Water left by the scrubber's discs must enter the rear squeegee's suction channel, while air is drawn in fast enough to carry it away. This part is the wiping edge on the channel's front side; a plain edge closes the rear.

Datum: the floor and the centre of the squeegee's arc, which lies ahead of it. The part rests against a steel rib whose concave face has a 597 mm radius and spans 40.5° to each side. Rib and clamping strip both cover heights from 25 to 56 mm, where a top plate closes the channel. End plates close the 33 mm between the front and rear edges, but stop 13 mm above the floor, or 10 mm once the edges are pressed down. M5 screws pass at 7.8°, 23.4° and 39° on each side, 40 mm high.

Castors let the edge be pressed 3 mm into the floor. The suction hose has a 38 mm bore. Expect grit and detergent, and replacement by cleaners. 2,000 a year, plus spares.

This is a wearing part, so it should be cheap and flat: a strip of 4 mm natural rubber, cut on a steel-rule die and bent round the rib as it is clamped. Natural rubber is supple and stands up to grit. Unrolled, the strip is about 841 mm long and 56 mm high, and the lowest 25 mm is free to bend.

Eight notches, 6 mm wide and 14 mm high, let the water in. Together they open at most 672 mm². The gaps under the two end plates, each 33 mm wide and 10 mm high in work, add 660 mm². That makes at most 1,332 mm² against the hose's 1,134 mm², so the air picks water up at no less than 85% of the speed that carries it up the hose. Above each notch 11 mm of free rubber remains below the clamp, which keeps the edge in one piece.

Holes of 6 mm give the M5 screws some play. Holes and notches are symmetrical about the middle, so a cleaner can turn the strip round and use its second lower corner.

The part in build123d (millimetres):

```python
"""Front blade."""

import math
from build123d import *

X, Y, Z = Vector(1, 0, 0), Vector(0, 1, 0), Vector(0, 0, 1)
ADD = Mode.ADD
CUT = Mode.SUBTRACT


def sin(angle):
    return math.sin(math.radians(angle))


def cos(angle):
    return math.cos(math.radians(angle))


OFFSET = 40  # the rear squeegee stands out so far to the machine's right, to wipe along walls
ARCH_Y = 666
ARCH_R = 600
CHANNEL = 27
ARCH_HALF = 40.5
ARCH_Z = 56
BLADE_T, STRAP_T, RIB_T = 4, 2, 3
ARCH_BOLTS, ARCH_BOLT_Z = [15.6 * (k - 2.5) for k in range(6)], 40


def shifted(points, by, closed=True):
    """A polygon moved to its right by that much, with the turn at each corner (+ to the left)."""
    spots, out = [Vector(p[0], p[1]) for p in points], []
    for k, p in enumerate(spots):
        before, after = (p - spots[k - 1]).normalized(), (spots[(k + 1) % len(spots)] - p).normalized()
        if not closed:
            before, after = after if k == 0 else before, before if k == len(spots) - 1 else after
        mitre = (before + after).cross(Z) / (1 + before.dot(after))
        out.append((p + mitre * by, math.atan2(before.cross(after).Z, before.dot(after))))
    return out


def outline(points, radius=0, grow=0):
    """The face of a polygon of corners (u, v) or (u, v, radius), grown all round."""
    if sum(a[0] * b[1] - a[1] * b[0] for a, b in zip(points, [*points[1:], points[0]])) < 0:
        points = points[::-1]
    corners, arcs = shifted(points, grow), []
    for k, (p, turn) in enumerate(corners):
        r = points[k][2] if len(points[k]) > 2 else radius
        r = max(r + grow * math.copysign(1, turn), 0) if r and abs(turn) > 1e-6 else 0
        back, on = (corners[k - 1][0] - p).normalized(), (corners[(k + 1) % len(corners)][0] - p).normalized()
        leg = r * math.tan(abs(turn) / 2)
        arcs.append((p + back * leg, p + (back + on).normalized() * r * (1 / math.cos(turn / 2) - 1) if r else None, p + on * leg))
    edges = []
    for (start, middle, end), following in zip(arcs, [*arcs[1:], arcs[0]]):
        if middle is not None:
            edges.append(Edge.make_three_point_arc(start, middle, end))
        if (following[0] - end).length > 1e-4:
            edges.append(Edge.make_line(end, following[0]))
    return Face(Wire(edges))


def rect(u0, u1, v0, v1):
    return [(u0, v0), (u1, v0), (u1, v1), (u0, v1)]


def extruded(axis, face, start, end):
    """A face, or a polygon, drawn out along "x" (u, v = y, z), "y" (x, z), "z" (x, y) or a plane's normal."""
    face = outline(face) if isinstance(face, list) else face
    plane = {"x": Plane.YZ, "y": Plane.XZ, "z": Plane.XY}[axis] if isinstance(axis, str) else axis
    way = -1 if isinstance(axis, str) and axis == "y" else 1
    return Solid.extrude(plane.offset(way * start) * face, plane.z_dir * way * (end - start))


def prism(axis, face, start, end, mode=ADD):
    add(extruded(axis, face, start, end), mode=mode)


def seat(point, way, across=None):
    """A place whose z points that way."""
    way = Vector(way).normalized()
    return Plane(Vector(point), across or (X if abs(way.X) < 1e-6 else Y if abs(way.Y) < 1e-6 else Z.cross(way)), way).location


def holes(places, diameter, depth, above=0.0, mode=CUT):
    """Round holes down the z of each place."""
    add([at * Solid.make_cylinder(diameter / 2, depth + above, Plane.XY.offset(-depth)) for at in places], mode=mode)


ARCH = Pos(-OFFSET, ARCH_Y, 0)
ARCH_SCREWS = [[ARCH * seat((r * sin(a), r * cos(a), ARCH_BOLT_Z), (s * sin(a), s * cos(a), 0)) for a in ARCH_BOLTS]
               for s, r in ((-1, ARCH_R - RIB_T - BLADE_T - STRAP_T), (1, ARCH_R + CHANNEL + RIB_T + BLADE_T + STRAP_T))]


def sector(inner, outer, start, end):
    """Part of a ring between two angles."""
    spot = lambda r, a: Vector(r * cos(a), r * sin(a))
    arcs = [Edge.make_three_point_arc(spot(r, start), spot(r, (start + end) / 2), spot(r, end)) for r in (inner, outer)]
    return Face(Wire([*arcs, *[Edge.make_line(spot(inner, a), spot(outer, a)) for a in (start, end)]]))


def arch_strip(inner, thickness, foot, hole):
    prism("z", sector(inner, inner + thickness, 90 - ARCH_HALF, 90 + ARCH_HALF), foot, ARCH_Z)
    holes([ARCH.inverse() * at for at in ARCH_SCREWS[1]], hole, 60)


with BuildPart() as p:
    arch_strip(ARCH_R - RIB_T - BLADE_T, BLADE_T, 0, 6)
    # Notches that let the water in
    add([Rot(0, 0, a) * extruded("y", rect(-3, 3, -1, 14), ARCH_R - 20, ARCH_R) for a in range(-35, 36, 10)], mode=CUT)

result = p.part
```
